Closes a motor's power connector whenever its cable is off.
- Connector barrel: 36 mm outside for 32 mm of its length. The last 15 mm up to the mouth are threaded M36 × 1.5. The mouth's flat rim runs from about 31 to 34 mm across.
- A 2 mm thick rubber disc, 34.4 mm across, glued inside the cap, seals on that rim with about 0.3 mm of squeeze.
- A 1.2 mm cord ties the cap to the motor, at the middle of its end.
- Turned by hand, with oily gloves.
- The motor's body lies 31.5 mm below the barrel's axis.
- IP65, knocks, oil.
- 2,000 a year.

It gets dropped, hung on its cord and screwed on with oily hands, so I use glass-filled polyamide, which stands oil and knocks. The blank is moulded. At 2,000 a year an unscrewing core isn't worth its cost, so the thread is cut afterwards, with a relief behind it for the tool to run out.

The cap is 42 mm across and 31 mm long, and covers 27 mm of the barrel. Its mouth is plain and about 1 mm wider than the barrel, which guides it before the 10 mm of thread bites. The floor is 2 mm thick, with a pocket 1.5 mm deep, so the 2 mm seal stands 0.5 mm proud and meets the rim first.

Seventy-two fine flutes over the end 11 mm give grip. They run out at the end face and have draft, so the mould needs no slides for them. A lug 6 mm across and 5 mm high stands on the end, with a 2 mm hole for the cord.

The part in build123d (millimetres):

```python
"""Cap."""

import math
from build123d import *

DRAFT = 1
POWER = dict(y=23.5, turn=0, foot=45, screws=36, long=41, wide=40, high=45, shoulder=35, crown=19, axis=28.5, neck=30, collar=23, thread=36, crest=36, thread_from=40, end=55)
POWER.update(room=33, way=25, seat=30, seat_from=27, port=32, o_ring=35, key_r=14, key_turn=210)
MOULD_R = 0.7
CAP_D, CAP_L, CAP_WALL, CAP_GRIP_L, CAP_FLUTES, CAP_FLUTE_R, LUG_D, LUG_H, LUG_HOLE = 42, 31, 2, 11, 72, 0.7, 6, 5, 2
CAP_THREAD_L = 10
CAP_RELIEF_W = 3.15
CAP_POCKET_D = 34.4
CAP_POCKET_L = 1.5


def tan(angle):
    return math.tan(math.radians(angle))


def chamfered(corners):
    """The points of an outline whose corners are (r, z) or (r, z, chamfer)."""
    points = []
    for k, (r, z, *size) in enumerate(corners):
        if not size:
            points.append((r, z))
            continue
        for other in (corners[k - 1], corners[(k + 1) % len(corners)]):
            share = size[0] / math.hypot(other[0] - r, other[1] - z)
            points.append((r + (other[0] - r) * share, z + (other[1] - z) * share))
    return points


def outline(corners, plane=Plane.XY):
    """A sketch whose corners are (x, y) or (x, y, radius)."""
    with BuildSketch(plane) as sketch:
        Polygon(*[c[:2] for c in corners], align=None)
        for radius in {c[2] for c in corners if len(c) > 2}:
            wanted = [c[:2] for c in corners if c[2:] == (radius,)]
            fillet([v for v in sketch.vertices() if any(math.dist((v.X, v.Y), w) < 1e-4 for w in wanted)], radius)
    return sketch.sketch


def turned(corners):
    """The half section of a turned piece."""
    return outline(chamfered(corners), Plane.XZ)


CAP_FLOOR = CAP_L - CAP_WALL
CAP_RELIEF_Z = CAP_FLOOR - CAP_POCKET_L - CAP_RELIEF_W
CAP_THREAD_Z = CAP_RELIEF_Z - CAP_THREAD_L
CAP_MOUTH = [(POWER["thread"] / 2 + 0.6, 0), (POWER["thread"] / 2 + 0.3, CAP_THREAD_Z)]


def cap_outside():
    """z = 0 is its mouth."""
    top = CAP_D / 2 - CAP_L * tan(DRAFT)
    with BuildPart() as cap:
        revolve(outline([(0, 0), (CAP_D / 2, 0), (top, CAP_L, 1.5), (LUG_D / 2, CAP_L, MOULD_R), (LUG_D / 2 - 0.3, CAP_L + LUG_H, 2), (0, CAP_L + LUG_H)], Plane.XZ), Axis.Z)
        with BuildSketch(Plane.XY.offset(CAP_L)):
            with PolarLocations(top + 0.2, CAP_FLUTES):
                RegularPolygon(CAP_FLUTE_R, 4)
        extrude(amount=CAP_GRIP_L, dir=(0, 0, -1), taper=DRAFT, mode=Mode.SUBTRACT)
    return cap.part


r, pocket = POWER["thread"] / 2, CAP_FLOOR - CAP_POCKET_L
with BuildPart() as cap:
    add(cap_outside())
    revolve(turned([(0, 0), *CAP_MOUTH, (r, CAP_THREAD_Z), (r, CAP_RELIEF_Z), (r + 0.2, CAP_RELIEF_Z), (r + 0.2, pocket), (CAP_POCKET_D / 2, pocket), (CAP_POCKET_D / 2, CAP_FLOOR), (0, CAP_FLOOR)]),
            Axis.Z, mode=Mode.SUBTRACT)
    with Locations(Location((0, 0, CAP_L + LUG_HOLE), (0, 90, 0))):
        Cylinder(LUG_HOLE / 2, 2 * LUG_D, mode=Mode.SUBTRACT)

result = cap.part
```
